Two spur pinions in a robot are each held on a keyed shaft by one M8 screw in the shaft's end, and this part goes under the screw's head. One pinion has a 22 mm bore and a 39 mm root circle, the other a 32 mm bore; both bores have 0.5 mm chamfers. Each pinion stands 1 mm past its shaft's end. Spur teeth give no thrust, so 3 kN of clamping is enough. Beyond the larger pinion's end face there are 16 mm to a fixed wall, and the screw's head takes 8 mm of that. One design should serve both places, 200 pieces a year in grease.

The two pinions set the diameter between them. It must cover the 32 mm bore, yet stay inside the 39 mm root circle so that it does not cover the ends of the tooth gaps. At 38 mm it does both, and bears on a 2 mm ring outside the larger bore's chamfer.

The hole is 9 mm, the normal clearance for M8. The thickness is 4 mm, which with the head leaves 4 mm to the wall.

The washer spans the open bore, so it bends. Across its diameter, 3 kN gives 3,000 x (17.5 - 5.5) / π = 11,500 N mm over (38 - 9) x 4² / 6 = 77 mm³, or 150 N/mm² on average and more at the hole. C45 carries that, but not the full preload of a high-strength M8, so the screw is tightened lightly and secured with thread locker.

It is turned and parted from bar, then faced, with 0.5 mm chamfers.

CAD program (build123d, mm):

```python
"""End washer."""

from build123d import *

CLEAR = {3: 3.4, 4: 4.5, 5: 5.5, 6: 6.6, 8: 9, 10: 11, 12: 13.5, 16: 17.5}
EDGE = 0.5  # lead-in chamfer
WASHER_D, WASHER_T = 38, 4


def eased(points):
    """A half section (r, z), anticlockwise, with a lead-in chamfer on each outside corner."""
    out = []
    for before, here, after in zip(points[-1:] + points, points, points[1:] + points[:1]):
        a, b = Vector(here) - Vector(before), Vector(after) - Vector(here)
        if here[0] and a.cross(b).Z > 0 and min(a.length, b.length) > 2.5 * EDGE:
            out += [tuple(Vector(here) + way.normalized() * EDGE)[:2] for way in (-a, b)]
        else:
            out.append(here)
    return out


def stepped(outside, inside=None, z=0):
    """The half section of a round piece that starts at z; outside and inside are rising steps (diameter, up to z)."""
    def wall(steps):
        starts = [z] + [top for _, top in steps]
        return [(d / 2, h) for (d, top), low in zip(steps, starts) for h in (low, top)]
    return wall(outside) + wall(inside or [(0, outside[-1][1])])[::-1]


def half_section(points):
    with BuildSketch(Plane.XZ) as section:
        Polygon(*points, align=None)
    return section.sketch


END_WASHER = eased(stepped([(WASHER_D, WASHER_T)], [(CLEAR[8], WASHER_T)]))
points = END_WASHER

with BuildPart() as piece:
    revolve(half_section(points), Axis.Z)

result = piece.part
```
